The camera head of a patrol robot stands on a fixed column. This part is the column's shaft between its two end plates.

- Each end plate is aluminium, with a round recess 90.4 mm across and 2 mm deep. The recess floors are 210 mm apart.
- The end plates are welded on.
- Two head cables lie inside in a loose coil that needs 79 mm of clear diameter. It pays out when the head is lifted for service.
- Load: 100 N pressed down 240 mm from the axis, in any direction, and a 15 kg head.
- Outdoors, under a cover that isn't sealed.
- 100 a year.

The recesses ask for a 90 mm tube, 210 mm long; what remains to choose is the wall. Bending is 100 N x 240 mm = 24 N m. With a 4 mm wall the section modulus is about 22,000 mm³, so the stress is 1.1 MPa and strength doesn't decide.

Two other things do. The cable coil needs 79 mm, and a 4 mm wall leaves an 82 mm bore. A 5 mm wall would leave 80 mm, too tight for a coil that has to slide. A much thinner wall would be harder to weld to thick end plates without burning through.

I saw it square from 6061 tube. It has no holes or threads, because the end plates carry every fixing. Like them it stays bare, since 6061 stands damp air under a cover.

CAD program (OpenSCAD, mm):

```openscad
// Column tube.

$fn = 180;

TUB_TOP = 340;
COVER_T = 5;
FOAM_GAP = 2;
LID_TOP = TUB_TOP + FOAM_GAP + COVER_T;
PEDESTAL_Z = 574;
TAIL_T = 5;
COLUMN_TOP = PEDESTAL_Z - TAIL_T;
COLUMN_D = 90;
COLUMN_WALL = 4;
FLANGE_T = 8;
REGISTER = [90.4, 2];

module tube() {
    linear_extrude(height = COLUMN_TOP - LID_TOP - 2 * (FLANGE_T - REGISTER[1]))
        difference() {
            circle(d = COLUMN_D);
            circle(r = COLUMN_D / 2 - COLUMN_WALL);
        }
}

tube();
```
